This cloth is the seat of a doll stroller and carries a doll of 1 kg, tried with 2 kg. It lies on the ends of two 11 mm tubes whose axes are 206.8 mm apart; their tips are the datum. The tubes' last 41 mm rise forward at 16 degrees, as the seat does; behind that they run at 29 degrees and drop away from the cloth, which hangs from the back panel there. The back panel crosses about 145 mm behind the tips, at 104 degrees to the seat; its side wings run forward from there to the tubes, and the seat is sewn to the back and the wings. Front and side edges get a folded tape binding. A strip sewn under the front makes a sleeve for each tube's tip and holds the cloth on the tubes. The cloth must fold with the frame and wash, and 100,000 are needed a year.

Drawn tight, the cloth would pull the tubes together and let the doll slide. It is cut wide enough to sag about 15 mm between them, which makes a shallow hollow. At the sides it passes over the tubes and hangs down outside them, so the binding lies clear of the doll's legs.

The front edge turns down into its binding. At the rear an 11 mm allowance turns down in line with the back, so the seam lies under the seat. Both allowances are left only along the straight parts of the edge and are clipped at the curves, where a continuous strip would pucker.

It is 0.5 mm woven polyester, cut in lays with a steel-rule die, which makes the clips in the same stroke. A CNC table would also do, but costs more at 100,000 a year.

The part in FreeCAD (millimetres):

```python
"""Seat panel."""

import FreeCAD as App
import Part
from FreeCAD import Vector
from math import asin, atan, atan2, cos, degrees, hypot, radians, sin, tan

TUBE = 11
PLAY = 0.2  # between neighbours on one rivet; the riveter stops at a set height, so that the pivots stay free
HALF_TRACK = 121
MAIN_PIVOT = Vector(-2, 0, 260)
HANDLE_SLOPE = 42
FRONT_SLOPE = 45
REAR_SLOPE = 67.5
STRAP_AT = 60  # up the handle tube from the main pivot
SEAT_AT = 51  # down the front leg from its top rivet
CORNER_AT = 171  # down the rear leg from its pivot
HINGE_DROP, STRAP_DROP = 18, 14.5  # front leg and rear leg pivot below the handle tube
SEAT_KNEE, SEAT_TIP, SEAT_SLOPE = 22, 41, 16  # seat tube beyond the front leg
LEAF = 3
PLUG_HEAD = 1.2
CLOTH, TAPE, BINDING = 0.5, 0.4, 12
TOP_CORNER, EDGE_Y, EDGE_SLOPE = Vector(-177, 0, 429), 108, 44  # the back's side edges
BACK_SLOPE, TOP_DEPTH, WING, WING_R = 60, 15, 55, 20
SEAT_LEVEL, SEAT_FLOOR, SEAT_BEND, RIDGE_R = -9, 32, 90, 6  # the seat's middle under the tubes' axes, half its width, and its folds
HEM_MIDDLE, HEM_CORNER, HEM_LONG, HEM_RISE, HEM_LAP = -15, -7.5, 55, 4, 3.5  # the bound edge that hangs down at its front and sides
SEAM, SEAM_FULL, SEAM_END, SEAM_FOLD = 11, 86, 96, 0.5  # the allowance under the back, which runs out toward the tubes


def way(angle):
    """Unit vector in the side view."""
    return Vector(cos(radians(angle)), 0, sin(radians(angle)))


def slope(vector):
    return degrees(atan2(vector.z, vector.x))


UP_HANDLE, DOWN_FRONT, DOWN_REAR = way(180 - HANDLE_SLOPE), way(-FRONT_SLOPE), way(180 + REAR_SLOPE)
STRAP_RIVET = MAIN_PIVOT + UP_HANDLE * STRAP_AT
LEG_RIVET = MAIN_PIVOT + way(-90 - FRONT_SLOPE) * HINGE_DROP
SEAT_PIVOT = LEG_RIVET + DOWN_FRONT * SEAT_AT
REAR_PIVOT = STRAP_RIVET + way(-90 - HANDLE_SLOPE) * STRAP_DROP
CORNER = REAR_PIVOT + DOWN_REAR * CORNER_AT
SEAT_RISE = slope(SEAT_PIVOT - CORNER)
TIP = SEAT_PIVOT + way(SEAT_RISE) * SEAT_KNEE + way(SEAT_SLOPE) * (SEAT_TIP + PLUG_HEAD)
R, LAYER = TUBE / 2, LEAF + PLAY
FIRST = HALF_TRACK - R - PLAY
SECOND = FIRST - LAYER
SEAT_Y = SECOND - LAYER - R

BACK = App.Placement(
    TOP_CORNER - way(90 - BACK_SLOPE) * TOP_DEPTH,
    App.Rotation(Vector(0, 1, 0), way(180 - BACK_SLOPE), way(90 - BACK_SLOPE), "ZXY"),
)
SEAT = App.Placement(TIP, App.Rotation(Vector(0, 1, 0), -SEAT_SLOPE))
BACK_ON_SEAT = SEAT.inverse() * BACK
SEAT_FRONT = CLOTH + TAPE
SEAT_HALF = SEAT_Y + R + CLOTH + TAPE
SEAT_RAKE = tan(atan(-SEAT_LEVEL / (SEAT_Y - SEAT_FLOOR)) + asin(R / hypot(SEAT_LEVEL, SEAT_Y - SEAT_FLOOR)))  # up to the top of a tube


def is_flat(face):
    return isinstance(face.Surface, Part.Plane)


def normal(face):
    """Outward normal at the middle of a face."""
    u0, u1, v0, v1 = face.ParameterRange
    return face.normalAt((u0 + u1) / 2, (v0 + v1) / 2)


def rounded(points, radii):
    """Flat face with a radius at each of its corners, or 0 for a sharp one."""
    bends = []
    for i, (corner, radius) in enumerate(zip(points, radii)):
        back = (points[i - 1] - corner).normalize()
        on = (points[(i + 1) % len(points)] - corner).normalize()
        half = back.getAngle(on) / 2
        reach = radius / tan(half)
        middle = corner + (back + on).normalize() * (radius / sin(half) - radius)
        bends.append((corner + back * reach, middle, corner + on * reach))
    edges = []
    for i, bend in enumerate(bends):
        edges.append(Part.LineSegment(bends[i - 1][2], bend[0]).toShape())
        if radii[i]:
            edges.append(Part.Arc(*bend).toShape())
    return Part.Face(Part.Wire(edges))


def wing(side, inset):
    """All that lies inward of the wing at a side edge of the back."""
    lean = radians(EDGE_SLOPE - BACK_SLOPE)
    corner, edge = Vector(side * EDGE_Y, 0, TOP_DEPTH), Vector(0, -cos(lean), -sin(lean))
    inward = (Vector(side * cos(radians(WING)), 0, sin(radians(WING))).cross(edge) * -side).normalize()
    block = Part.makeBox(1200, 1200, 600, Vector(-600, -600, 0))
    block.Placement = App.Placement(corner + inward * inset, App.Rotation(Vector(0, 0, 1), inward))
    return block


def trough(inset):
    """The room in front of the back and between its wings, as seen from the seat."""
    room = Part.makeBox(340, 380, 200, Vector(-170, -340, inset))
    room = room.common(wing(-1, inset)).common(wing(1, inset))
    bottom = min(room.Faces, key=lambda face: face.CenterOfMass.z)
    room = room.makeFillet(WING_R - inset, [edge for edge in bottom.Edges if edge.Length > 380])
    room.Placement = BACK_ON_SEAT
    return room


def under(half, front, level, radii=(), rise=0, long=300):
    """All that lies under a line across the seat, which is given from the middle outward and drawn back from x = front."""
    half = [*half, (half[-1][0], -150)]
    radii = [*radii, *[0] * (len(half) - len(radii))]
    points = [*half[::-1], *((-y, z) for y, z in half)]
    section = rounded([Vector(front, y, z) for y, z in points], [*radii[::-1], *radii])
    if level:
        section = section.makeOffset2D(level, join=2)
    return section.extrude(way(180 - rise) * long)


def seat_bed(level, front):
    """The seat sags between the tubes and hangs down outside them."""
    half = [(SEAT_FLOOR, SEAT_LEVEL), (SEAT_HALF, SEAT_LEVEL + (SEAT_HALF - SEAT_FLOOR) * SEAT_RAKE)]
    return under(half, SEAT_FRONT + front, level, (SEAT_BEND, RIDGE_R))


def under_hem(level):
    return under([(SEAT_FLOOR, HEM_MIDDLE), (SEAT_Y, HEM_CORNER), (150, HEM_CORNER)], HEM_LAP, level, (SEAT_BEND,), HEM_RISE, HEM_LONG + 10)


def under_seam(level):
    low, high = SEAT_LEVEL - SEAM, R + CLOTH + TAPE + PLAY
    return under([(SEAT_FLOOR, low), (SEAM_FULL, low + (SEAM_FULL - SEAT_FLOOR) * SEAT_RAKE), (SEAT_Y - 3, high), (150, high)], 0, level)


def cloth(faces):
    """Cloth laid on faces, its edges square to them."""
    pieces = []
    for face in faces:
        if is_flat(face):
            pieces.append(face.extrude(normal(face) * CLOTH))
        else:
            pieces.append(face.makeOffsetShape(CLOTH, 1e-5, fill=True))
    return pieces[0].multiFuse(pieces[1:]).removeSplitter()


def allowances(room, end, below):
    """Faces turned down over the straight top edges at the front (1) or rear (-1) end of a room, and clipped at its curves."""
    flats, laps = [face for face in room.Faces if is_flat(face)], []
    for top in (face for face in flats if normal(face).z > 0.9):
        for side in (face for face in flats if end * normal(face).x > 0.3):
            up, out = normal(top), normal(side)
            for edge in top.Edges:
                length = edge.Length
                if length <= 2 * SEAM or not any(edge.isSame(other) for other in side.Edges):
                    continue
                along, angle = out.cross(up).normalize(), up.getAngle(out)
                across = up.cross(along)
                start = edge.CenterOfMass + along * (2 - length / 2)
                tip = start + (across * cos(angle) - up * sin(angle)) * BINDING
                fold = rounded([start - across * 3, start, tip], [0, SEAM_FOLD, 0])
                fold = fold.extrude(along * (length - 4)).cut(below)
                # only the faces that look up or out carry cloth
                laps += [face for face in fold.Faces if normal(face).dot(up + out) > 0.3]
    return laps


def seat_outline():
    """The seat ends at the back, but its sides run on under the wings to the front legs."""
    sides = [Part.makeBox(2 * HEM_LONG, 20, 40, Vector(-HEM_LONG, s * (SEAT_HALF + 2) - 10, -20)) for s in (-1, 1)]
    return trough(2 * CLOTH + SEAM_FOLD).multiFuse([trough(-1).common(under_seam(-CLOTH - TAPE)), *sides])


def make_seat_panel():
    """It lies on the tubes' tips. Its edges hang down into the bindings, at the rear along the back."""
    bed = seat_bed(0, 0)
    rear = bed.common(trough(CLOTH)).common(Part.makeBox(300, 2 * SEAM_END, 100, Vector(-300, -SEAM_END, -50)))
    field = seat_outline().common(seat_bed(1, -SEAM_FOLD)).cut(under_hem(0))
    middle = []
    for side in bed.Faces:
        for face in side.common(field).Faces:
            if face.Orientation != side.Orientation:
                face.reverse()
            middle.append(face)
    return cloth([*middle, *allowances(bed, 1, under_hem(0)), *allowances(rear, -1, under_seam(0))])


result = make_seat_panel()
Part.show(result)
```
